Please design the plain link that keeps a gripper jaw parallel. Each gripper has two, so 2,000 a year.

It joins a pivot on the frame to a pivot on the jaw, 42 mm apart. Both are fixed journals of 4.94 mm diameter and 2.2 mm length between shoulders. The link swings through 78°, dry, in indoor dust.

Space is tight with the jaws shut, when everything in this plane points straight ahead. Measured from the frame pivot, the second link of its kind runs 9 mm to one side. A geared arm runs parallel 6.5 mm to the other side, and ends in an eye of 4 mm radius abreast of a point 22.5 mm along the link. The arm is 7 mm wide, but abreast of the frame pivot its flank is hollowed, with a radius of 8 mm, to 2 mm from the arm's axis.

With the servo stalled on shut jaws, the link is pulled with 133 N along its length. If the jaws jam as they start to open, the same load pushes, and it must not buckle. Play at the pivots shows up as a wobbling jaw.

The load runs along the link, so a flat bar with two eyes is enough. The journals ask for 2 mm thickness, which leaves 0.2 mm play. It is laser-cut from 7075-T6, and both holes are reamed to 5 mm, 0.06 mm over the journals, to keep the jaw steady. Nothing is bent, so the hard alloy costs nothing in forming and gives a harder running surface.

The neighbours set the width. The geared arm's eye comes to 2.5 mm from the link's axis, so a bar 4 mm wide passes it with 0.5 mm to spare. The eyes have a radius of 4 mm, which leaves 1 mm between the two links' eyes, and 0.5 mm between the eye at the frame pivot and the hollow in the geared arm.

At 133 N the bar sees 133 / (4 × 2) = 17 MPa, and the eye, with 1.5 mm on each side of the hole, 22 MPa. As a pin-ended strut of 42 mm it would buckle out of its plane at about 1,070 N, eight times the load.

CAD program (CadQuery, mm):

```python
"""Follower link."""

import cadquery as cq

FRAME_T = 2
LINK_L = 42
LINK_EYE_R = 4
PIVOT_D = 5
FOLLOWER_W = 4


# A link along +x with an eye at each end.
link = (
    cq.Workplane("XY")
    .rect(LINK_L, FOLLOWER_W)
    .extrude(FRAME_T)
    .translate((LINK_L / 2, 0, 0))
)
eyes = (
    cq.Workplane("XY")
    .pushPoints([(0, 0), (LINK_L, 0)])
    .circle(LINK_EYE_R)
    .extrude(FRAME_T)
)
pivots = (
    cq.Workplane("XY")
    .pushPoints([(0, 0), (LINK_L, 0)])
    .circle(PIVOT_D / 2)
    .extrude(FRAME_T)
)

result = link.union(eyes).cut(pivots)
```
